We need the standard tool face for a rental welding robot. Customers change tools often and aren't gentle with threads.

The tool face is the datum. It must follow ISO 9409-1-50-4-M6: 63 h8 pilot, 31.5 H7 recess, four M6 on a 50 mm circle, and a 6 mm dowel hole on the same circle at 45°.

The last reducer's output ends 15 mm behind that face. It is 54 mm across, with twelve M3 threads on a 40 mm circle and a 3 mm pin hole between two of them. A 24 mm hollow shaft turns inside and stands 1 mm proud of it. The fixed housing begins 3 mm behind the output's end. The wrist body, 35 mm behind the face, has a 5 mm notch for setting this axis to zero with a stepped gauge key. The flange needs one of the same width in its rim, at 135°, which lines up with it at zero.

A crash tilts the flange by up to 56 N m, and the drive turns it with 34 N m at peak. One per robot, 400 robots a year.

Threads that are used this often should be in steel, so the flange is turned from C45 and blackened.

Pilot, recess and face are turned in one chucking, so a tool sits true. The 63 mm diameter runs the whole length. At the back a 54 mm recess, 2.5 mm deep, centres the flange on the reducer and stops 0.5 mm short of the housing. A 26 mm relief clears the spinning shaft.

Ten M3 screws hold it, sunk 7 mm below the face. The thread beside the dowel hole stays empty, because there isn't room for both, and so does the one opposite. The two gaps weaken the ring one way, so in a crash the most loaded screw, next to a gap, sees about 56 / 0.02 × √((cos 30° / 4)² + (sin 30° / 6)²) = 650 N. A 3 mm pin fixes the angle.

The M6 threads are 10.5 mm deep, and their drill points end just short of the back.

The model, in CadQuery:

```python
"""Tool flange."""

import math
import cadquery as cq


def polar(radius, degrees):
    return radius * math.cos(math.radians(degrees)), radius * math.sin(math.radians(degrees))


def ring(diameter, count, start=0):
    return [polar(diameter / 2, start + 360 * k / count) for k in range(count)]


PITCH = {6: 1}
CLEAR = {3: 3.4}
DRILL_POINT = 140
REAMED = 0.2  # left in a hole for the reamer
BREAK = 0.5  # chamfer on turned edges
PLAY = 0.04  # of a spigot in its pilot bore
NOTCH_W = 5  # of the zero notches
OUT_D, OUT_PCD, OUT_N, PIN = 54, 40, 12, 3
FLANGE_PILOT = 2.5

START = -15 - FLANGE_PILOT
TOOL_SCREWS, TOOL_DOWEL, TOOL_DOWEL_D, TOOL_DOWEL_L = ring(50, 4), [polar(25, 45)], 6, 16
TWIST_TURN = 15  # of the output's screw circle: the two holes in line with the dowel stay empty
FLANGE_SCREWS = [polar(OUT_PCD / 2, TWIST_TURN + 30 * k) for k in range(OUT_N) if k % 6 != 1]
TOOL_PIN = [polar(OUT_PCD / 2, TWIST_TURN + 180 + 180 / OUT_N)]  # between two screws of the output


def blind_holes(points, d, depth, core_d, drilled):
    """Blind holes down from the top face, finished to depth and drilled deeper with a pointed floor."""
    r, core = d / 2, core_d / 2
    tip = drilled + core / math.tan(math.radians(DRILL_POINT / 2))
    hole = (
        cq.Workplane("XZ")
        .polyline([(0, 0), (r, 0), (r, -depth), (core, -depth), (core, -drilled), (0, -tip)])
        .close()
        .revolve(360, (0, 0), (0, 1))
        .val()
    )
    return cq.Workplane("XY").pushPoints(points).eachpoint(lambda loc: hole.moved(loc))


# The half section (r, z), its outer edges broken
outer, pilot = (63 - PLAY) / 2, OUT_D / 2
section = [
    (outer - BREAK, START), (outer, START + BREAK),
    (outer, -BREAK), (outer - BREAK, 0),
    (15.75 + BREAK, 0), (15.75, -BREAK),
    (15.75, -6),
    (9.5 + BREAK, -6), (9.5, -6 - BREAK),
    (9.5, -13 + BREAK), (9.5 + BREAK, -13),
    (13, -13),
    (13, -15 + BREAK), (13 + BREAK, -15),
    (pilot, -15),
    (pilot, START + BREAK), (pilot + BREAK, START),
]

flange = cq.Workplane("XZ").polyline(section).close().revolve(360, (0, 0), (0, 1))

# Screws and pin to the output
flange = (
    flange.copyWorkplane(cq.Workplane("XY"))
    .pushPoints(FLANGE_SCREWS)
    .cboreHole(CLEAR[3], 6, 7)
    .copyWorkplane(cq.Workplane("XY"))
    .pushPoints(TOOL_PIN)
    .hole(PIN)
)

# A blind thread is drilled three pitches deeper than it is tapped, and a blind pin hole 1 deeper than it is reamed.
flange = flange.cut(blind_holes(TOOL_SCREWS, 6, 10.5, 6 - PITCH[6], 10.5 + 3 * PITCH[6]))
dowel_depth = TOOL_DOWEL_L / 2 + 1
flange = flange.cut(blind_holes(TOOL_DOWEL, TOOL_DOWEL_D, dowel_depth, TOOL_DOWEL_D - REAMED, dowel_depth + 1))

# The zero notch, a radial slot through the rim
notch = (
    cq.Workplane("XY", origin=(0, 0, START - 0.5))
    .pushPoints([polar((31 + 34) / 2, 135)])
    .slot2D(34 - 31 + NOTCH_W, NOTCH_W, 135)
    .extrude(0.5 - START + 1)
)

result = flange.cut(notch)
```
